Two 60 kg battery packs stand in the sealed hull of an off-road carrier, and each needs a support under both of its feet. Measured from the pack's centre, a foot is 360 mm long across the hull, 6 mm thick, and lies between 178 and 200 mm out. It has two 9 mm holes for M8 × 20 screws, 150 mm to each side and 189 mm out. The pack's underside must sit 15 mm above the hull's 4 mm aluminium floor, which must not be pierced. The hull is 470 mm wide inside, and the next pack's support has its centreline 32 mm away. Allow for 3 g bumps. 120 a year.

A thread in the 4 mm floor would be too short for M8 and would open the hull to water. The support therefore has to bring its own thread. I take flat bar of 6061-T6, 25 × 15 mm, saw it to length and weld it to the floor.

Its 15 mm height sets the pack's level. After the 6 mm foot, an M8 × 20 screw reaches 14 mm into it, so the tip stays 1 mm off the floor. Two tapped holes, 300 mm apart, go right through, which is easy to tap; the hull's floor closes them below. At 3 g each of the pack's four screws holds about 440 N, which is little for that thread.

The 25 mm width carries the whole 22 mm foot and still leaves 7 mm to the next pack's rail. At 430 mm long, it ends 20 mm short of each hull side, which keeps its end welds clear of the hull's corner seams. A torch hardly fits into those 20 mm, so the rails are welded to the floor before the sides go on. Nor does it reach the floor in the 7 mm slot between the two packs' rails: these two are welded along their other long side and both ends, which is ample for the 880 N that two screws pull.

The model, in build123d:

```python
"""Battery rail. x runs across the hull and z up from its floor; the pack's centre is 189 mm away along y."""

from functools import cache
from build123d import *

def both(*spots): return [(s * x, y) for x, y in spots for s in (1, -1)]


BATTERY_SCREW_X = 150
BATTERY_RAIL = (25, 15)
BATTERY_RAIL_LENGTH = 430


def drill(face, spots, d, depth):
    """Holes from a plane, against its normal."""
    with BuildSketch(face) as mouths:
        with Locations(*spots):
            Circle(d / 2)
    extrude(mouths.sketch, amount=depth, dir=-face.z_dir, mode=Mode.SUBTRACT)


@cache
def make_battery_rail():
    with BuildPart() as rail:
        Box(BATTERY_RAIL_LENGTH, *BATTERY_RAIL, align=(Align.CENTER, Align.CENTER, Align.MIN))
        drill(Plane.XY.offset(BATTERY_RAIL[1]), both((BATTERY_SCREW_X, 0)), 8, BATTERY_RAIL[1])
    return rail.part


result = make_battery_rail()
```
